The head of a delivery robot, with its screen and stop button, sits on a single steel post. This part joins the two.

Datum: the middle of the head's top, 6 mm ahead of its floor's centre; x sideways, y rearward, mm. The post is a 40 × 20 tube with 1.2 mm walls, centred at y −1, and ends under the part. The head's flat floor rests on top, with M4 nuts at x ±30, y 24 and 52; the screws come from below. Cables rise from the post into the head through a grommet, whose lip of 34 × 18 stands 2 mm down from the floor at y −1.

The head weighs 1.5 kg. Staff who push a dead, laden robot up a ramp put 100 N forward on it, about 60 mm above the part. Quantity: 600 a year.

A flat plate is enough, since the post's end and the head's floor are parallel: S235, laser-cut, which welds to the steel post.

All four screws lie behind the post, where a driver reaches them from below. So the plate is set back: 84 mm wide, from 19 mm ahead of the datum to 62 mm behind it.

That makes the line along the post's rear face the critical one. A push of 100 N at 60 mm gives 6 N m. The post holds the plate along only 40 mm of that line; over 40 mm of 4 mm plate that is about 56 MPa, far below the yield of 235 MPa.

The cable slot is 35 × 19 mm, 0.5 mm clear of the grommet's lip all round, so the head's floor lies flat on the plate. The screw holes are 4.5 mm and the corners have a 6 mm radius.

CAD program (build123d, mm):

```python
"""Post cap."""

from build123d import *

CLEAR = {3: 3.4, 4: 4.5, 5: 5.5, 6: 6.6}  # clearance holes, ISO 273 medium
POST_Y = 268
POST_CAP_W, POST_CAP_Y, POST_CAP_T = 84, (-19, 62), 4
DUCT = (35, 19)
HEAD_Y = 269
HEAD_SCREWS = [(x, y) for x in (-30, 30) for y in (24, 52)]
CUT = Mode.SUBTRACT


def circles(d, spots=((0, 0),), plane=Plane.XY):
    with BuildSketch(plane) as shape:
        with Locations(*spots):
            Circle(d / 2)
    return shape.sketch


def rectangles(w, h, r=0, spots=((0, 0),), plane=Plane.XY):
    """Rectangles with corners of r; at half the width they are slots."""
    with BuildSketch(plane) as shape:
        with Locations(*spots):
            if 2 * r == min(w, h):
                SlotOverall(max(w, h), min(w, h), rotation=0 if w > h else 90)
            elif r:
                RectangleRounded(w, h, r)
            else:
                Rectangle(w, h)
    return shape.sketch


def duct(size):
    return rectangles(*size, size[1] / 2, [(0, POST_Y - HEAD_Y)])


with BuildPart() as cap:
    extrude(rectangles(POST_CAP_W, POST_CAP_Y[1] - POST_CAP_Y[0], 6, [(0, sum(POST_CAP_Y) / 2)]), POST_CAP_T)
    extrude(duct(DUCT), POST_CAP_T, mode=CUT)
    extrude(circles(CLEAR[4], HEAD_SCREWS), POST_CAP_T, mode=CUT)

result = cap.part
```
